A driven wheel on an indoor transfer cart turns with this shaft, which carries up to 32 kN at the wheel's middle and 1,260 N m from a gearbox on one side. Measured from the wheel's mid-plane, with the gearbox on the minus side, it meets a hub 150 mm long and 62 mm H7 in bore, with an 18 mm key, centred on zero; two bearings of 60 mm bore and 28 mm width with their near faces at ±96 mm; a seal lip for 70 mm diameter between -82 and -92 mm; a loose 60 mm bore sleeve between hub and outer bearing; and the gearbox's 55 mm hollow output with a 16 mm key, from -132 to -224 mm. The bearing on the gearbox side locates the shaft, a disc and M16 bolt at the other end clamp outer bearing, sleeve and hub together, and 60 shafts are needed a year.

Everything has to slide on from one end or the other, so the shaft steps down both ways from a 70 mm collar between -96 and -75 mm. The collar stops the hub and the inner bearing, and the seal runs on it, so it is hardened and ground.

With bearing centres 220 mm apart, 32 kN gives 1.8 kN m at the middle. The 62 mm seat, less its 18 x 7 keyway, sees 87 MPa. The keyed stub sees 41 MPa in torsion at peak torque. C45 bar, turned, milled for the keys and ground on the seats, carries both.

The hub seat and the outer end each stop 1 mm short of the hub and bearing faces, so the disc clamps the stack and not the shaft. A circlip groove at -124 mm holds the inner bearing. Undercuts 2.5 mm wide let the grinding wheel run out at the shoulders.

CAD program (build123d, mm):

```python
"""Wheel shaft. It steps down both ways from the collar, on which the inner seal runs; each bearing goes on from its own end."""

from build123d import *

HUB_L = 150
SHAFT_D, COLLAR_D, STUB_D, STUB_END = 60, 70, 55, -222
HUB_BORE, HUB_GRIP, SEAT_SHORT = 62, 0.03, 1  # H7/n6; the seats end short of hub and bearing, so that the end disc clamps both
END_THREAD = 28
UNDERCUT_W, UNDERCUT_DEEP = 2.5, 0.3  # DIN 509, where a ground seat meets a shoulder
WHEEL_KEY, STUB_KEY, STUB_KEY_Z = (18, 11, 100, 7), (16, 10, 80, 6), -177  # DIN 6885: width, height, length, depth in the shaft
BEARING_W = 28
BEARING_Z = 96
GROOVE_D = 57
GROOVE_W = 2.15


def turned(*profile):
    """A body of revolution about z through (radius, z) corners."""
    with BuildPart() as body:
        with BuildSketch(Plane.XZ):
            with BuildLine():
                Polyline(*profile, close=True)
            make_face()
        revolve(axis=Axis.Z)
    return body.part


def bore(d, points, plane, depth):
    """Holes from a plane into the piece being built, against the plane's normal."""
    for x, y in points:
        add(Solid.make_cylinder(d / 2, depth, Plane(plane.from_local_coords((x, y, 0)), z_dir=-plane.z_dir)), mode=Mode.SUBTRACT)


BEARING_END = BEARING_Z + BEARING_W
STUB_Z, SHAFT_END, STUB_FIT = -BEARING_END - 8, BEARING_END - SEAT_SHORT, STUB_D - 0.08  # 55 e8: it has room to tilt as the shaft bends
SHAFT_GROOVE = BEARING_END + 0.15  # behind the inner bearing
SHAFT_KEYS = [(WHEEL_KEY, HUB_BORE, 0), (STUB_KEY, STUB_D, STUB_KEY_Z)]

r, seat, collar, stub, hub, groove = SHAFT_D / 2, (HUB_BORE + HUB_GRIP) / 2, COLLAR_D / 2, STUB_FIT / 2, HUB_L / 2, -SHAFT_GROOVE
with BuildPart() as shaft:
    add(turned((0, STUB_END), (stub - 1, STUB_END), (stub, STUB_END + 1),
               (stub, STUB_Z - UNDERCUT_W), (stub - UNDERCUT_DEEP, STUB_Z - UNDERCUT_W), (stub - UNDERCUT_DEEP, STUB_Z), (r - 1, STUB_Z), (r, STUB_Z + 1),
               (r, groove - GROOVE_W), (GROOVE_D / 2, groove - GROOVE_W), (GROOVE_D / 2, groove), (r, groove),
               (r, -BEARING_Z - UNDERCUT_W), (r - UNDERCUT_DEEP, -BEARING_Z - UNDERCUT_W), (r - UNDERCUT_DEEP, -BEARING_Z), (collar - 1, -BEARING_Z), (collar, 1 - BEARING_Z),
               (collar, -hub), (seat - UNDERCUT_DEEP, -hub), (seat - UNDERCUT_DEEP, UNDERCUT_W - hub), (seat, UNDERCUT_W - hub),
               (seat, hub - SEAT_SHORT - 1), (r, hub - SEAT_SHORT), (r, SHAFT_END - 1), (r - 1, SHAFT_END), (0, SHAFT_END)))
    for (width, _, length, depth), d, z in SHAFT_KEYS:
        with BuildSketch(Plane.YZ.offset(d / 2 - depth)):
            with Locations((0, z)):
                SlotOverall(length, width, rotation=90)
        extrude(amount=depth + 1, mode=Mode.SUBTRACT)
    bore(16, [(0, 0)], Plane.XY.offset(SHAFT_END), END_THREAD)
    bore(14, [(0, 0)], Plane.XY.offset(SHAFT_END), END_THREAD + 6)

result = shaft.part
```
